Floor of a sealed 60 V switch chamber, holding both terminals. Datum: its chamber face, z = 0, with the axis at its centre; mm.

1. Copper studs at y = ±17.5: hexagon 18 across flats, z −8.8 to −2.8; neck 10.2; head 11.5, z −1.2 to 2. Nuts apply 12.5 N·m.
2. Cable lugs seat at z −8.8, reaching 16 towards the centre. They must not touch each other.
3. Housing: chamber radius 23.7; gasket to radius 26.7; 2.9 screws at radius 30.7, 28° from x and every 90°; keys 2.4 wide on ±x from radius 28.
4. Two follower teeth, radii 6.3–10.5, tip radius 1.5, press with up to 108 N together. At off they stand on ±y; on lies clockwise from there, seen from the chamber. This part must raise them to z = 0 between positions, let them rest at z −1.5 at off and near −1 at 30° beyond, and leave them free at z −3 at on, 90° from off.
5. Gas-tight round the studs.

Studs that must resist 12.5 N·m are best moulded in. PA6-GF30 grips 5.5 mm of each hexagon with walls of 4 mm. The pressure near the corners is about 42 MPa. The hexagon stands 0.5 mm proud, so a lug clamps on copper only.

Moulding in does not by itself keep the studs gas-tight. Nylon shrinks on to tinned copper but does not bond to it, and once that grip has relaxed, 60 K of warming opens about 0.02 mm across the 10.2 mm neck. So each neck is coated all round with an elastic sealing primer before moulding, about 0.03 mm thick. It bonds to copper and nylon, and the 0.01 mm that opens on each side stretches it by a third, which a rubbery film follows. Contact faces and lug seats stay free of it.

The disc is 3 mm thick, stiffened by ribs and by 4.8 mm pads under the screws. Two edge slots fit the housing's keys and pass on the nut torque. A rim of 23.55 mm radius centres disc and gasket.

The chamber face itself is the cam's top. Pairs of notches are sunk in it for off and for the position beyond, which is reached over a steeper flank, 46° against 41°. The on notch is 3.8 mm deep, so the teeth hang 0.8 mm clear of its floor.

A barrier 2 mm thick and 23 mm high stands between the lugs and clears each palm by about 0.5 mm.

CAD program (CadQuery, mm):

```python
"""Terminal base."""

import math
import cadquery as cq

WALL = 2.3
DRAFT = 0.5
PLAY = 0.15
BREAK = 0.3
ON = -90
WIDTH = 69.5
CHAMBER_R = 23.7
SCREW_R = 30.7
SCREW_ANGLE = 28
CLEAR_D = 3.3
KEY_W = 2.4
KEY_R = 28
RIB_T = 1.6
BASE_Z, BASE_T, BASE_R, EAR_R, EAR_T, STUD_WALL = 31.5, 3, 31.5, 3.8, 4.8, 4
RIM_T, RIM_H, RIB_H, RIB_R = 1.3, 2.3, 4.5, 26.8
BARRIER_L, BARRIER_T, BARRIER_H = 30, 2, 23
CAM_R = 8.4
CAM_W = 4.2
ON_NOTCH = [(-110, -0.3, 0), (-99, 3.8, 1), (-85, 3.8, 1), (-77, 2.3, 4), (-61, 0.1, 2), (-50, -0.3, 0)]  # the teeth hang free in it
OFF_NOTCHES = [(-26, -0.3, 0), (-14, 0.1, 2), (0.5, 2.1, 1.2), (16, -0.3, 1.2), (31, 1.4, 1.2), (44, -0.3, 0)]  # for off and for the position 30° beyond
STUD_D = 10
STUD_L = 19.5
STUD_TIP = 0.9
STUD_PITCH = 35
HEX_AF, HEX_H, HEX_OUT = 18, 6, 0.5  # seats the lug and holds 12.5 N m in the base
GROOVE_D, GROOVE_W, HEAD_D, HEAD_H, HEAD_EDGE, PROUD = 10.2, 1.6, 11.5, 3.2, 0.2, 2
CONTACT_Z = BASE_Z + PROUD
STUD_TOP = HEX_H + GROOVE_W + HEAD_H
SEAT_Z = CONTACT_Z - STUD_TOP
SCREWS = [
    (SCREW_R * math.cos(math.radians(SCREW_ANGLE + a)), SCREW_R * math.sin(math.radians(SCREW_ANGLE + a)))
    for a in range(0, 360, 90)
]
STUDS = [(0, side * STUD_PITCH / 2) for side in (-1, 1)]


def level(z):
    return cq.Workplane("XY", origin=(0, 0, z))


def across_corners(flats):
    return flats / math.cos(math.radians(30))


def cam_form(rows, width):
    """A notch of the face cam. Its flanks are radial lines, so that they bear across the whole track"""
    middle = (rows[0][0] + rows[-1][0]) / 2
    points = [(CAM_R * math.tan(math.radians(angle - middle)), -depth) for angle, depth, _ in rows]
    outline = cq.Face.makeFromWires(
        cq.Wire.makePolygon([cq.Vector(*p) for p in [*points, (0, points[0][1] + BREAK)]], close=True)
    )
    for point, (_, _, radius) in zip(points[1:-1], rows[1:-1]):
        corner = min(outline.Vertices(), key=lambda v: (v.Center() - cq.Vector(*point)).Length)
        outline = outline.fillet2D(radius, [corner])
    sections = []
    for spread in (0.5, 1.5):
        stretch = cq.Matrix([[spread, 0, 0, 0], [0, 1, 0, 0], [0, 0, 1, 0]])
        plane = cq.Plane.named("YZ", origin=(spread * CAM_R, 0, 0))
        sections.append(outline.transformGeometry(stretch).moved(plane.location).outerWire())
    track = level(-CAM_R).circle(CAM_R + width / 2).circle(CAM_R - width / 2).extrude(2 * CAM_R)
    return (
        cq.Workplane(obj=cq.Solid.makeLoft(sections, True))
        .intersect(track)
        .rotate((0, 0, 0), (0, 0, 1), middle - ON)
    )


def make_stud():
    """Terminal whose head is the fixed contact; z = 0 is the cable lug's seat"""
    head = level(STUD_TOP).circle(HEAD_D / 2).extrude(-HEAD_H).faces(">Z").edges().chamfer(HEAD_EDGE)
    return (
        level(0)
        .circle(STUD_D / 2)
        .extrude(-STUD_L)
        .faces("<Z")
        .edges()
        .chamfer(STUD_TIP)
        .union(level(0).polygon(6, across_corners(HEX_AF)).extrude(HEX_H))
        .union(level(0).circle(GROOVE_D / 2).extrude(STUD_TOP))
        .union(head)
    )


def base_moulding():
    """The terminal base without the studs' room; z = 0 is its gasket face"""
    # rim that centres gasket and base, open at the studs' heads
    rim = (
        level(0)
        .circle(CHAMBER_R - PLAY)
        .circle(CHAMBER_R - PLAY - RIM_T)
        .extrude(RIM_H)
        .faces(">Z")
        .edges(cq.selectors.RadiusNthSelector(-1))
        .chamfer(BREAK)
        .cut(level(0).rect(HEAD_D, WIDTH).extrude(RIM_H))
    )

    keys = (
        level(0)
        .pushPoints([(-WIDTH / 2, 0), (WIDTH / 2, 0)])
        .slot2D(WIDTH - 2 * (KEY_R - PLAY), KEY_W + 2 * PLAY)
        .extrude(-BASE_T)
    )
    disc = (
        level(0)
        .circle(BASE_R)
        .extrude(-BASE_T)
        .union(level(0).pushPoints(SCREWS).circle(EAR_R).extrude(-BASE_T))
        .edges("|Z")
        .filter(lambda e: abs(e.Center().y) > EAR_R and math.hypot(e.Center().x, e.Center().y) < BASE_R + 0.1)
        .fillet(EAR_R)
        .cut(keys)
    )

    # ring rib that ties the screw pads together
    tip = RIB_T / 2 - RIB_H * math.tan(math.radians(DRAFT))
    ring = (
        cq.Workplane("XZ")
        .polyline([
            (RIB_R - RIB_T / 2, -BASE_T),
            (RIB_R + RIB_T / 2, -BASE_T),
            (RIB_R + tip, -BASE_T - RIB_H),
            (RIB_R - tip, -BASE_T - RIB_H),
        ])
        .close()
        .revolve(360, (0, 0, 0), (0, 1, 0))
    )
    base = disc.union(rim).union(ring)

    # cross ribs under the cam
    base = base.union(level(-BASE_T).rect(2 * RIB_R, RIB_T).extrude(-RIB_H, taper=DRAFT))
    base = base.union(level(-BASE_T).rect(RIB_T, STUD_PITCH).extrude(-RIB_H, taper=DRAFT))

    base = base.union(
        level(-BASE_T)
        .pushPoints(STUDS)
        .polygon(6, across_corners(HEX_AF + 2 * STUD_WALL))
        .extrude(SEAT_Z + HEX_OUT - BASE_Z + BASE_T, taper=2 * DRAFT)
    )

    # pads under the screw heads
    base = base.union(level(-BASE_T).pushPoints(SCREWS).circle(EAR_R).extrude(BASE_T - EAR_T))
    base = base.cut(level(0).pushPoints(SCREWS).circle(CLEAR_D / 2).extrude(-2 * EAR_T))

    # barrier between the cable lugs
    base = base.union(level(-BASE_T).slot2D(BARRIER_L, BARRIER_T).extrude(-BARRIER_H, taper=DRAFT))

    # floors of the ON notches
    base = base.union(
        level(-BASE_T)
        .pushPoints([(-CAM_R, 0), (CAM_R, 0)])
        .rect(CAM_W + 2 * WALL, CAM_W + 2 * BASE_T)
        .extrude(-WALL)
        .edges("|Z")
        .fillet(WALL)
    )
    for rows in (ON_NOTCH, OFF_NOTCHES):
        notch = cam_form(rows, CAM_W + 4 * PLAY)
        base = base.cut(notch).cut(notch.rotate((0, 0, 0), (0, 0, 1), 180))
    return base


base, stud = base_moulding(), make_stud()
# the studs are moulded in, their necks first coated all round with elastic sealing primer
for x, y in STUDS:
    base = base.cut(stud.translate((x, y, SEAT_Z - BASE_Z)))

result = base
```
